A bought DC motor must be held on the back of a robot car's gearbox so that it can't turn or come off, yet can be changed with a screwdriver. The can is 20 mm across with two flats 15 mm apart, and 25 mm long. Measured from the seat it stands on, its far end carries a round tail, 10 mm across and 2 mm long, and two solder tabs 7.2 mm either side of the axis, in a line parallel to the flats. Each tab is 4.5 mm long, 0.4 mm thick and, square to that line, 2 mm wide. Two posts level with the seat, 15 mm either side of the axis in line with the tabs, take 2.2 mm tapping screws. The motor twists with 2 mN·m and gives off 1 W when stalled. Its 1.2 mm leads get tugged by pupils, and the solder joints shouldn't feel it. 10,000 are needed a year.

I put a cup over the whole motor, with two ears on the posts. The inside is 25 mm deep, the motor's own length, so the floor of the cup holds the can on its seat. It follows the can's flats, which take the twist. The play is 0.1 mm a side at the closed end and 0.36 mm at the mouth, as the bore needs draft to leave the mould.

A closed cup would keep the heat in. Each flat therefore gets a window from 6 mm below the mouth right through the closed end. It widens from 8.5 to 10.6 mm, a slope of 3 degrees a side, so that the mould's two halves can shut on each other there without a slide. The wall beside each window still guides the flat.

The end has a hole for the tail and a slot for the tabs. Beside each tab stand two posts 3 mm high with a 1 mm slit between them. A 1.2 mm lead is pressed in, which keeps it in place but doesn't stop a tug. The slit squeezes soft insulation by 0.2 mm over a length of 2 mm, which I put at 5 N or so of grip, and a pull away from the motor lifts the lead out of its open end. A pupil can pull with 20 N, so with the slit alone the solder joints would feel it. Both leads are therefore bent back over the cup's end and laid along its side, next to the window. There each is wound once round a releasable cable tie 4.8 mm wide, which is then closed round the cup. At a friction of 0.3 the full turn cuts a pull of 20 N to 20 / e^(0.3 × 2π) = 3 N. That rest pulls along the slit, not out of its open end, and the slit holds it. To stay put when both leads are tugged at once, the tie must keep a tension of 21 N, as 21 × 2π × 0.3 = 40 N; a hand pulls it to 50 N or so. It sits 4 mm below the mouth, clear of the screws' heads, and covers 2.8 mm of each window's 20.5 mm. It opens by hand when the motor is changed. The way to the tie, round it and back takes about 60 mm more of each lead, which I ask of the leads' designer. ABS, with 1.5 mm walls, is stiff enough.

The model, in build123d:

```python
"""Motor cup. Holds the motor on its seat, and by its flats against turning.
The seat is at z = 0, and the cup runs down from it to its closed end."""

from math import radians, tan
from build123d import *

DRAFT, BLOCK_DRAFT = 1, 0.6
SHUT_OFF_DRAFT = 3  # where the halves of a mould shut on each other
RUN = 0.2
WALL = 1.5
ROOT_R = 0.5
TAP_BOSS_D = 5
TAP_CLEAR = 2.4
MOTOR_D, MOTOR_FLATS, MOTOR_L = 20, 15, 25  # 130-size can motor
MOTOR_TAIL_D = 10
MOTOR_TAB_X = 7.2
TAB_SLOT = 3.4
CLIP_Y, CLIP_SLIT, CLIP_POST, CLIP_H = 4.3, 1, (1.3, 2), 3  # keeps a motor lead beside its tab; a cable tie round the cup takes the tugs
POST_X = 15
EAR_T = 1.6
VENT_W, VENT_FROM = 8.5, 6  # at its narrow end; bares both flats of the can


def pair(x, y):
    return [(-x, y), (x, y)]


def round_features(places, d, start, length, taper=0, mode=Mode.ADD):
    """Bosses or holes of diameter d from the plane z = start, in the part that is being built."""
    with BuildSketch(Plane.XY.offset(start), mode=Mode.PRIVATE) as circles:
        with Locations(*places):
            Circle(d / 2)
    extrude(circles.sketch, amount=length, taper=taper, mode=mode)


def can_outline(grow=0):
    with BuildSketch(mode=Mode.PRIVATE) as outline:
        Circle(MOTOR_D / 2 + grow)
        Rectangle(2 * MOTOR_D, MOTOR_FLATS + 2 * grow, mode=Mode.INTERSECT)
        fillet(outline.vertices(), 1 + grow)
    return outline.sketch


CUP_PLAY = RUN / 2 + MOTOR_L * tan(radians(BLOCK_DRAFT))  # at its mouth


def cup_vents():
    """A window in each flat of the cup, open at its closed end."""
    outside, inside, end = MOTOR_FLATS / 2 + CUP_PLAY + WALL, MOTOR_FLATS / 2 + RUN, -MOTOR_L - WALL
    with BuildPart() as vents:
        with BuildSketch(Plane.XY.offset(-VENT_FROM)):
            with GridLocations(0, outside + inside + WALL, 1, 2):
                Rectangle(VENT_W, outside - inside + WALL)
        extrude(amount=end + VENT_FROM, taper=-SHUT_OFF_DRAFT)
    return vents.part


vents = cup_vents()
with BuildPart() as cup:
    extrude(can_outline(CUP_PLAY + WALL), amount=-MOTOR_L - WALL, taper=BLOCK_DRAFT)
    fillet(cup.edges().group_by(Axis.Z)[0], WALL)
    with BuildSketch():
        SlotCenterToCenter(2 * POST_X, TAP_BOSS_D + WALL)
    extrude(amount=-EAR_T, taper=DRAFT)
    extrude(can_outline(CUP_PLAY), amount=-MOTOR_L, taper=BLOCK_DRAFT, mode=Mode.SUBTRACT)
    fillet(cup.edges().filter_by_position(Axis.Z, -MOTOR_L - 0.01, -MOTOR_L + 0.01), ROOT_R)
    with BuildSketch(Plane.XY.offset(-MOTOR_L)):
        Circle(MOTOR_TAIL_D / 2 + RUN)
        SlotOverall(2 * (MOTOR_TAB_X + 1), TAB_SLOT)
    extrude(amount=-WALL, taper=-DRAFT, mode=Mode.SUBTRACT)
    with BuildSketch(Plane.XY.offset(-MOTOR_L - WALL / 2)):
        with Locations(*pair(MOTOR_TAB_X, CLIP_Y)), GridLocations(CLIP_SLIT + CLIP_POST[0], 0, 2, 1):
            Rectangle(*CLIP_POST)
    extrude(amount=-CLIP_H - WALL / 2, taper=BLOCK_DRAFT)
    add(vents, mode=Mode.SUBTRACT)
    round_features(pair(POST_X, 0), TAP_CLEAR, 0, -EAR_T, mode=Mode.SUBTRACT)

result = cup.part
```
